Design the running body of a road roller for a rubber-tracked mower; six go into each machine, 1,800 a year. It sits on a steel hub that holds the bearings, 54 mm in diameter and 44 mm long, with a knurled collar 57 mm in diameter and 5 mm wide round its middle, and it rolls on the track's inner rail, 63 mm below the axle, between guide lugs that stand 36 mm apart. Half the machine may rest on one roller, 910 N, at about 140 rpm, among wet grass, mud and grit.

A solid steel wheel of this size would weigh about 3 kg, and 1,800 a year can pay for a mould. I mould the body in PA6-GF30 directly round the hub. The plastic closes over the knurled collar, which locks it against turning and sliding, and the bearings never touch nylon that swells when wet.

The radius is 63 mm at the middle. At 32 mm wide, the body has 2 mm of play to each row of lugs.

For even cooling the rim and the central web are both 4 mm thick where they meet. Twelve ribs on each side, 2.5 mm at the root, carry the load from rim to boss and stop 2 mm short of the faces. Rim, boss and ribs draft 1 degree from the middle, so the mould parts there and both halves release. Fillets of 1 mm ease the web into rim and boss.

The model, in CadQuery:

```python
"""Roller."""

from math import radians, tan
import cadquery as cq

ROLLER_R = 63
ROLLER_W = 32
ROLLER_WALL = 4
ROLLER_RIB = 2.6
ROLLER_RIBS = 12
ROLLER_HUB_D, COLLAR_D, COLLAR_W, COLLAR_ROOT = 54, 57, 5, 0.4  # steel hub in each roller

radius = ROLLER_R

draft, web, rim, bore = tan(radians(1)), ROLLER_WALL / 2, ROLLER_W / 2, ROLLER_HUB_D / 2
boss, inside = COLLAR_D / 2 + ROLLER_WALL - 1, radius - ROLLER_WALL
half = [
    (COLLAR_D / 2, COLLAR_W / 2),
    (bore, COLLAR_W / 2),
    (bore, rim),
    (boss - rim * draft, rim),
    (boss, web),
    (inside, web),
    (inside + rim * draft, rim),
    (radius - rim * draft, rim),
]
corners = [*half, (radius, 0), *[(u, -v) for u, v in half[::-1]]]

collar_corners = cq.selectors.BoxSelector((bore - 0.1, -COLLAR_W, -1), (bore + 0.1, COLLAR_W, 1))
web_corners = cq.selectors.BoxSelector((boss - 1, -web - 0.1, -1), (inside + 1, web + 0.1, 1))
profile = (
    cq.Sketch()
    .polygon([*corners, corners[0]])
    .vertices(collar_corners)
    .fillet(COLLAR_ROOT)
    .reset()
    .vertices(web_corners)
    .fillet(1)
    .reset()
)

ribs = (
    cq.Workplane("XY")
    .polarArray((boss + inside) / 2, 0, 360, ROLLER_RIBS)
    .rect(inside - boss + ROLLER_WALL, ROLLER_RIB)
    .extrude(rim - 2, both=True, taper=1)
)

result = (
    cq.Workplane("XZ")
    .placeSketch(profile)
    .revolve(360, (0, 0, 0), (0, 1, 0))
    .union(ribs)
)
```
